On a robot's turret, a loop of cable in a 48 mm fabric sleeve hangs beside a ledge and may sag against it; this guard keeps the loop from dropping onto the ledge, where the moving arm above could catch it. The ledge's upright face has three M6 threads in a level row, 95 mm apart. From that row the ledge's top edge is 14 mm up, and the lowest point that the arm sweeps is 109 mm up. The loop weighs about 1 kg and rubs as the arm moves, in air with spatter and metal dust. Make 300 a year.

A low rail is enough for 1 kg of cable, so this is an angle of 3 mm DC01, laser cut, folded once and powder-coated. It is 230 mm long, which leaves 20 mm beyond the outer screws.

The upright leaf lies on the ledge's face and rises to 58 mm above the screws. That is 44 mm over the ledge's edge and still about 50 mm below the arm's sweep. The top leaf folds inward over the ledge, to 50 mm behind its face. It stiffens the rail, and between the ends the sleeve rubs on the bend's 6 mm outer radius instead of a cut edge. But the loop also runs past both ends of the rail, where square cut edges would fray the sleeve. So the end edges of both leaves are rounded to 1 mm, before the guard is folded and coated. Three 7 mm holes take the M6 screws.

The model, in CadQuery:

```python
"""Cable guard.

The origin is on the turret's swivel axis, level with the underside of the robot's base. x runs along the ledge, y inward and z up:
the ledge's upright face is at y = -242 (LOBE_Y) and the row of screws at z = 279.
"""

import cadquery as cq

LOBE_Y = -242
CABLE_GUARD_X, CABLE_GUARD_Z, CABLE_GUARD_T = (-126, 104), (268, 336), 3
END_ROUND = 1  # on the cut edges at both ends, which the sleeve runs past

CABLE_GUARD_HOLES = [(x, 279) for x in (-106, -11, 84)]

# Sheet bent at a right angle, with an inside radius of one thickness
outside = LOBE_Y - CABLE_GUARD_T
top = CABLE_GUARD_Z[1] + CABLE_GUARD_T / 2
bend = top - 2 * CABLE_GUARD_T

guard = (
    cq.Workplane("YZ", origin=(CABLE_GUARD_X[0], 0, 0))
    .moveTo(outside, CABLE_GUARD_Z[0])
    .lineTo(outside, bend)
    .tangentArcPoint((outside + 2 * CABLE_GUARD_T, top), relative=False)
    .lineTo(LOBE_Y + 50, top)
    .lineTo(LOBE_Y + 50, top - CABLE_GUARD_T)
    .lineTo(LOBE_Y + CABLE_GUARD_T, top - CABLE_GUARD_T)
    .tangentArcPoint((LOBE_Y, bend), relative=False)
    .lineTo(LOBE_Y, CABLE_GUARD_Z[0])
    .close()
    .extrude(CABLE_GUARD_X[1] - CABLE_GUARD_X[0])
)
guard = guard.faces("<X or >X").edges().fillet(END_ROUND)

screw_holes = (
    cq.Workplane("XZ", origin=(0, outside, 0))
    .pushPoints(CABLE_GUARD_HOLES)
    .circle(7 / 2)
    .extrude(-CABLE_GUARD_T)
)

result = guard.cut(screw_holes)
```
